A lifting chain returns round an idler near the floor, and this bracket holds the idler to the frame. Datum: the idler's centre in mid-adjustment.

The frame member is a level 90 mm square tube with 6 mm outer corner radii. Its rear face is 112 mm in front of the datum and its middle 71 mm below. The idler turns on an M16 bolt beside the bracket, which is clamped between two spacers of 40 mm diameter, each 14 mm long. The chain's pitch is 19.05 mm; the idler must move up and down far enough to take out two links, which shifts it by one pitch.

A tensioning block, 30 mm long fore and aft, stands on the bracket with its underside 78 mm above the datum. An M6 screw for the chain guard passes through 85 mm behind and 56 mm above, with 12 mm of land.

The chain here carries only its setting tension: allow 500 N upward. Eighty a year, for a damp hall.

With 500 N at 112 mm, strength hardly matters: a root 78 mm deep and 12 mm thick sees under 5 MPa in bending. The chain runs 29 mm to the side of the plate's middle (half the plate, the 14 mm spacer and half the 18 mm idler), which twists the root with 14.5 N m and adds about 4.3 MPa of shear: together still under 10 MPa. What counts is a flat, stiff plate with good weld length, so I use 12 mm S235, cut by laser, welded to the tube and powder coated.

The root is 78 mm high because that is the flat part of the tube's face between its corner radii. From there the plate rises to the idler.

The M16 bolt sits in an upright slot 17.5 mm wide, whose end centres lie 20 mm apart, just over one chain pitch. The top edge is level at 78 mm and runs from 40 mm in front of the idler to 97 mm behind it. It seats the tensioning block and carries the guard's 6.6 mm hole with its land.

The model, in FreeCAD:

```python
"""Idler bracket. A screw in a lug on its top pushes the idler down the slot, to tension the chain."""

import math
import FreeCAD as App
import Part
from FreeCAD import Vector

SIDES = (-1, 1)
CLEAR = {4: 4.5, 6: 6.6, 8: 9, 10: 11, 12: 13.5, 16: 17.5}  # ISO 273, medium
PLATE_T = 12  # stock plate
EDGE_R = 6
FRAME_L = 1710
TUBE = 90
LOW_Z = 490  # the rail's middle
LIFT_PITCH, LIFT_TEETH = 19.05, 28  # ISO 606 12B-1
LIFT_LINKS = 178
LIFT_R = LIFT_PITCH / 2 / math.sin(math.pi / LIFT_TEETH)
HEAD_X, HEAD_Z = 1822, 1990  # head shaft
IDLER_Z = HEAD_Z - (LIFT_LINKS - LIFT_TEETH) / 2 * LIFT_PITCH
IDLER_SLOT = 20
BRACKET_TOP, BRACKET_RIM = 78, 40  # over the idler's middle, and round it
GUARD_LAND = 12
GUARD_SCREW = (LIFT_R, 56)

root, reach, top = FRAME_L - HEAD_X, GUARD_SCREW[0] + GUARD_LAND, BRACKET_TOP
low, high = (LOW_Z + s * (TUBE / 2 - EDGE_R) - IDLER_Z for s in SIDES)

points = [(root, low), (BRACKET_RIM, -BRACKET_RIM), (reach, BRACKET_RIM), (reach, top), (-BRACKET_RIM, top), (root, high)]
outline = Part.makePolygon([Vector(x, y, 0) for x, y in points + points[:1]])
plate = Part.Face(outline).extrude(Vector(0, 0, PLATE_T))

# upright edges, except the two at the root
corners = [e for e in plate.Edges if abs(e.CenterOfMass.z - PLATE_T / 2) < 0.01 and e.CenterOfMass.x > root + 1]
plate = plate.makeFillet(EDGE_R, corners)

r, h = CLEAR[16] / 2, IDLER_SLOT / 2
slot = Part.Wire([
    Part.Arc(Vector(r, h, 0), Vector(0, h + r, 0), Vector(-r, h, 0)).toShape(),
    Part.LineSegment(Vector(-r, h, 0), Vector(-r, -h, 0)).toShape(),
    Part.Arc(Vector(-r, -h, 0), Vector(0, -h - r, 0), Vector(r, -h, 0)).toShape(),
    Part.LineSegment(Vector(r, -h, 0), Vector(r, h, 0)).toShape(),
])
plate = plate.cut(Part.Face(slot).extrude(Vector(0, 0, PLATE_T)))
plate = plate.cut(Part.makeCylinder(CLEAR[6] / 2, PLATE_T, Vector(*GUARD_SCREW, 0)))

result = plate
Part.show(result)
```
